The dust chamber of a vacuum cleaner has a lid that its owner opens after every few runs. The joint must stay airtight at 2,700 Pa of suction.

Datum: the edge of the chamber's opening.
- The opening is 86 mm from front to rear, 105.4 mm wide at the front and 113 mm at the rear. Its left side is square to the front and its right side leans by 5°. The corners have 3 mm radii.
- The edge is 2 mm thick, and the lid's underside lies on its top.
- A rib on the lid goes down into the opening, 3 mm deep, and runs parallel to the edge 2.1 mm inside it, with corners of 1.8 mm.
- The seal fills the gap between rib and edge, and must stay on the lid.
- The lid is shut with one finger, so the seal may not push it open.
- Fine dust, now and then a rinse.
- 60,000 a year.

A seal squeezed under the lid would push it open all the time. Here the gap is upright, so the foam is squeezed sideways and its force does not act on the latch.

It is a flat ring, die-cut from closed-cell foam, which lets neither air nor rinsing water through. The sheet is 3 mm thick, as deep as the rib, so it covers the whole 2 mm edge. The ring is 3 mm wide in a gap of 2.1 mm, a squeeze of 30%.

Its outline stands 0.7 mm outside the opening's edge all round and follows the leaning side. Its inside is 0.2 mm smaller than the rib, so it sits snugly while its glue sets. Outer corners of 3.7 mm and inner ones of 1 mm carry the ring round the rib. Wiping past the edge at each closing will wear it; its life has to be tested.

The model, in build123d:

```python
"""Lid seal, as it lies under the shut lid: x forward, y to the left, z up.
The opening's front edge is at x = -37 and its left one at y = 57; z = 0 is the foot of the lid's rib, and z = 3 the lid's underside."""

import math
from build123d import *

def slope(angle):
    return math.tan(math.radians(angle))


DRAFT = 0.6
FOAM_T = 3
BIN_FRONT = -32
BIN_RIGHT = -53
BIN_TAPER = 5
BIN_WALL = 2
DUST_REAR = -126
DUST_LEFT = 60
LID_SEAL = ((-2.3, 3.7), (-5.3, 1))  # its outer and inner edges: distance from the dust chamber's wall (the opening's edge is at -3), corner radius


def outline(*corners, radius=0):
    anticlockwise = sum(a[0] * b[1] - a[1] * b[0] for a, b in zip(corners, corners[1:] + corners[:1])) > 0
    with BuildSketch() as sketch:
        Polygon(*(corners if anticlockwise else corners[::-1]), align=None)
        if radius:
            fillet(sketch.vertices(), radius)
    return sketch.sketch


def drafted(sketch, z0, z1, draft=DRAFT, on=Plane.XY):
    """The sketch extruded from z0 to z1 of a plane. It has its size at z0, and narrows by the draft."""
    bodies = []
    for face in sketch.faces():
        body = Solid.extrude(face, (0, 0, z1 - z0))
        if draft:
            flanks = [f for f in body.faces() if abs(f.normal_at().Z) < 0.5]
            body = body.draft(flanks, Plane.XY, draft if z1 > z0 else -draft)
        bodies.append(on.location * Pos(0, 0, z0) * body)
    return bodies[0] if len(bodies) == 1 else Part(bodies)


def pad(sketch, z0, z1, draft=DRAFT, on=Plane.XY):
    add(drafted(sketch, z0, z1, draft, on))


def right_side(x, grow):
    return x, BIN_RIGHT - (BIN_FRONT - x) * slope(BIN_TAPER) - grow


def dust_corners(grow):
    front, rear = BIN_FRONT - BIN_WALL + grow, DUST_REAR - grow
    return (front, DUST_LEFT + grow), (rear, DUST_LEFT + grow), right_side(rear, grow - BIN_WALL), right_side(front, grow - BIN_WALL)


def dust_plan(grow=0, radius=3):
    return outline(*dust_corners(grow), radius=radius)


with BuildPart() as seal:
    pad(dust_plan(*LID_SEAL[0]) - dust_plan(*LID_SEAL[1]), 0, FOAM_T, 0)

result = seal.part
```
